Two bushes guide the lift plate of a pallet robot on fixed posts. They also meet the end stops.

Datum: the plate's underside on the post's axis, with the lift raised; distances run downward.

- Plate: bore 46, 15 thick, with four clearance holes for M6 on a 62 circle.
- Post: chromed steel, 29.9 in diameter, ending at 24 under a cap 38 across and 8 high. Its foot, 40 across, starts at 143.
- Normal stroke 60 downward. The bush must meet the cap 3 above the raised position, with 6 kN, and the foot 3 below the lowered one, with 14 kN.
- Two inductive switches face the left post from the robot's front, 26 from its axis, at 80 and 140. They sense the bush's lower end.
- Side load: 1.75 kN when the turntable starts.
- Greased from outside every 500 hours.
- 400 a year.

The stops fix the lengths. The lower end lies at 80 mm, so it reaches the foot after 63 mm of travel. A step at 27 mm meets the cap after 3 mm upward. Above that step the bore opens to 40 mm, which lets the cap in.

This leaves 53 mm of running bore at 30 mm, with 0.1 mm of play on the post: 1,750 / (30 x 53) = 1.1 MPa, easy for greased phosphor bronze on a hard post. On the lower stop, inside the chamfers, it bears 14,000 / 440 = 32 MPa.

The body is 48 mm across, so it passes the switches at 2 mm. A flange of 76 x 10 mm has the four M6 threads, and a short spigot centres it in the plate.

Bore, spigot and the flange's upper face are turned in one set-up, so the post stands true to the plate. A side hole at 45 mm takes a grease nipple and opens into the running bore. The nipple stands out 10.5 mm, so the bush goes in with it pointing to the robot's side: turned to the front, it would strike the upper switch on the way down.

The part in CadQuery (millimetres):

```python
"""Guide bush."""

import cadquery as cq

LEAD_IN = 0.5  # chamfer of bores, spigots and shaft ends
PLAY = 0.05  # off the spigot's diameter
NIPPLE_THREAD = (6, 5.5)
RIDER_SPIGOT, RIDER_SPIGOT_H, RIDER_FLANGE, RIDER_FLANGE_H, RIDER_CIRCLE = 46, 4, 76, 10, 62  # nuts and guide bushes alike
BUSH_D, BUSH_L, BUSH_ROOM, BUSH_ROOM_L, BUSH_NIPPLE = 48, 80, 40, 27, 45
GUIDE_D = 30


def make_guide_bush():
    spigot = RIDER_SPIGOT - PLAY
    flange = cq.Workplane("XY").circle(RIDER_FLANGE / 2).extrude(-RIDER_FLANGE_H).faces("<Z").edges().chamfer(LEAD_IN)
    barrel = cq.Workplane("XY").circle(BUSH_D / 2).extrude(-BUSH_L)
    collar = cq.Workplane("XY").circle(spigot / 2).extrude(RIDER_SPIGOT_H).faces(">Z").edges().chamfer(LEAD_IN)
    nipple = cq.Workplane("YZ", origin=(0, 0, -BUSH_NIPPLE)).circle(NIPPLE_THREAD[0] / 2).extrude(BUSH_D / 2)
    top = cq.Workplane("XY", origin=(0, 0, RIDER_SPIGOT_H))
    return (
        top.newObject([flange.union(barrel).union(collar).val()])
        .faces(">Z")
        .workplane(origin=(0, 0, RIDER_SPIGOT_H))
        .cboreHole(GUIDE_D, BUSH_ROOM, RIDER_SPIGOT_H + BUSH_ROOM_L)
        .faces("<Z")
        .edges()
        .chamfer(LEAD_IN)
        .faces(">Z")
        .workplane(origin=(0, 0, RIDER_SPIGOT_H))
        .polarArray(RIDER_CIRCLE / 2, 45, 360, 4)
        .hole(6)
        .cut(nipple)
    )


result = make_guide_bush()
```
